In each long finger of an animatronic hand, a link bends the middle joint as the knuckle turns. Please design that link; we need 60 a year.

It joins two parallel 2.5 mm pins, 48.5 mm apart. The first is fixed in the knuckle's fork. The second is pressed into the middle segment's ear, which is forked: its slot is 1.5 mm wide, and the segment swings about 100° round this pin. The link runs inside the finger in a slot 3.8 mm wide, and the ear's slot lies in the middle of that width.

When the fingertip grips at full curl, the whole knuckle torque of 1.5 N m can pass through the link, whose line then lies 3.75 mm from the knuckle axis. That is a pull of 400 N. The pins are greased, and play shows at the fingertip.

The 400 N decides the thin end, where the link enters the forked ear. There it is a tongue 1.4 mm thick, with 0.05 mm on each side. Its eye is 4.8 mm across round a 2.55 mm hole, which leaves 3.15 mm² and 127 MPa. The 2.8 mm wide bar behind it sees 102 MPa. 7075-T6 yields at about 500 MPa.

The tongue runs 11 mm back from the pin, so the ear's flanks can swing past it. The rest is 3.6 mm thick, which fills the finger's slot to 0.1 mm a side and guides the link. The eye on the fork's pin is 5 mm across.

Both holes are 0.05 mm over the pins, enough to turn with grease and little enough to keep the fingertip steady. The first has a lead-in for its pin.

The bar runs into the eyes with 3.2 mm fillets. It is milled, because the stepped tongue rules out a plain cut blank.

CAD program (CadQuery, mm):

```python
"""Inner link."""

from math import cos, dist, radians, sin
import cadquery as cq

BASE_LONG = 49
ANCHOR = (5.6, -40)
EAR = (5.2, 40)
OPEN_MIDDLE = 12
ANCHOR_D = 2.5
EAR_PIN_D = 2.5
PLAY = 0.05
LINK_X = (-4.3, -0.7)
EAR_SLOT_X, TONGUE_L = (-3.25, -1.75), 11  # the ear is forked round the link's tongue
PIN_LEAD_IN = 0.2


def polar(radius, angle):
    """y and z of a pin in a digit's frame."""
    return -radius * sin(radians(angle)), radius * cos(radians(angle))


def side(x):
    """The sketch plane (y, z) at x; it faces +x."""
    return cq.Workplane("YZ").workplane(offset=x)


def link_length(anchor, segment, ear, bend):
    """A crossed link's length, from its anchor to the next segment's ear at the given bend."""
    y, z = polar(ear[0], ear[1] + bend)
    return round(dist(polar(*anchor), (y, segment + z)), 1)


def inner_link_length(base):
    return link_length(ANCHOR, base, EAR, OPEN_MIDDLE)


TONGUE_X = (EAR_SLOT_X[0] + PLAY, EAR_SLOT_X[1] - PLAY)


def inner_link(base):
    length = inner_link_length(base)
    thickness = LINK_X[1] - LINK_X[0]
    link = (
        side(LINK_X[0])
        .circle(2.5)
        .extrude(thickness)
        .pushPoints([(0, length / 2)])
        .rect(2.8, length)
        .extrude(thickness)
        .pushPoints([(0, length)])
        .circle(2.4)
        .extrude(thickness)
    )
    link = (
        link.edges("|X")
        .filter(lambda e: 1 < e.Center().z < length - 1)
        .fillet(3.2)
    )
    for x, way in zip(TONGUE_X, (-1, 1)):
        link = link.cut(
            side(x).center(0, length).rect(10, 2 * TONGUE_L).extrude(way * 2)
        )
    # reamed holes; the anchor's has a lead-in for its pin
    pin_d = ANCHOR_D + PLAY
    return (
        link.copyWorkplane(side(LINK_X[1]))
        .pushPoints([(0, 0)])
        .cskHole(pin_d, pin_d + 2 * PIN_LEAD_IN, 90)
        .pushPoints([(0, length)])
        .hole(EAR_PIN_D + PLAY)
    )


result = inner_link(BASE_LONG)
```
